An 800 L mixer bowl needs a level seat on its frame, parallel to the gearbox's seat 965 mm below, since a coupling joins the two. From the bowl's axis, x toward the motor and y to the rear, the bowl's ring covers radii 320 to 380 mm, with six M16 threads at radius 350 from 30° on and two 16 mm dowels at 60° and 240°; the lid's posts stand on a foot 500 x 100 mm, centred at y 722, with M16 bolts on 440 x 50 mm; the spindle's housing hangs through, 290 mm across, with an air tube out to radius 203. Beams 100 mm wide lie below at x -400 and 530, out to y ±720, and at y ±430, the hood's wall is at y 787, the impeller's peak torque is 3360 N m, the place is dry, and 12 are needed a year.

Bowl and gearbox must line up, and a welded frame is never true enough. So this plate is laser-cut from S235 and welded in; the frame is stress-relieved, and then plate and gearbox seat are faced in one set-up.

It measures 1030 x 1440 mm, out to the beams' outer edges. A tongue 500 mm wide reaches y 772 to carry the whole foot of the lid's posts. The 420 mm hole lets the spindle's housing through together with its air tube.

The bowl's ring ends at radius 380, right at the inner sides of the beams at y ±430, so there the 20 mm plate is loaded close to its supports.

Two reamed holes take the torque through the dowels: 3360 / 0.7 = 4.8 kN each, or 15 N/mm² on 16 x 20 mm. The bowl's bolts pass 17.5 mm holes from below, while the posts' M16 bolts find 20 mm of thread in the plate itself.

The part in build123d (millimetres):

```python
"""Table."""

from math import cos, radians, sin
from build123d import *

CLEAR = {4: 4.5, 5: 5.5, 6: 6.6, 8: 9, 10: 11, 12: 13.5, 16: 17.5, 20: 22}  # clearance holes
DOWEL = (16, 50)  # ISO 8735, m6
RAIL_Y = 670
COLUMN = 100
COLUMN_X = (-400, 530)
TABLE_T = 20
TABLE_HOLE = 420
POST_AT = (140, 722)
POST_FOOT, POST_BOLTS = (500, 100, 15), (440, 50)
BOWL_BOLT_R = 350
DOWN = (Align.CENTER, Align.CENTER, Align.MAX)


def polar(r, angle):
    return r * cos(radians(angle)), r * sin(radians(angle))


def lift(z):
    return Pos(0, 0, z)


FLIP = Rot(180, 0, 0)


def circle_of(r, count, z=0, start=0, under=False):
    """Places on a bolt circle, facing up or down."""
    return [Pos(*polar(r, start + 360 * k / count), z) * (FLIP if under else Pos()) for k in range(count)]


def corners(w, h, z=0):
    return [Pos(x * w / 2, y * h / 2, z) for x in (-1, 1) for y in (-1, 1)]


def drill(places, d, depth):
    """Holes that run into the piece against each place's z."""
    with Locations(*places):
        Cylinder(d / 2, depth, align=DOWN, mode=Mode.SUBTRACT)


POST_HOLES = [Pos(0, POST_AT[1]) * hole for hole in corners(*POST_BOLTS)]
BOWL_DOWELS = circle_of(BOWL_BOLT_R, 2, start=60)

with BuildPart() as table:
    with BuildSketch():
        with Locations((sum(COLUMN_X) / 2, 0)):
            Rectangle(COLUMN_X[1] - COLUMN_X[0] + COLUMN, 2 * RAIL_Y + COLUMN)
        with Locations((0, POST_AT[1])):
            Rectangle(*POST_FOOT[:2])  # carries the hinge posts
        fillet(vertices(), 12)
        Circle(TABLE_HOLE / 2, mode=Mode.SUBTRACT)
    extrude(amount=TABLE_T)
    drill(circle_of(BOWL_BOLT_R, 6, TABLE_T, 30), CLEAR[16], TABLE_T)
    drill([lift(TABLE_T) * hole for hole in POST_HOLES], 16, TABLE_T)
    drill([lift(TABLE_T) * hole for hole in BOWL_DOWELS], DOWEL[0], TABLE_T)

result = table.part
```
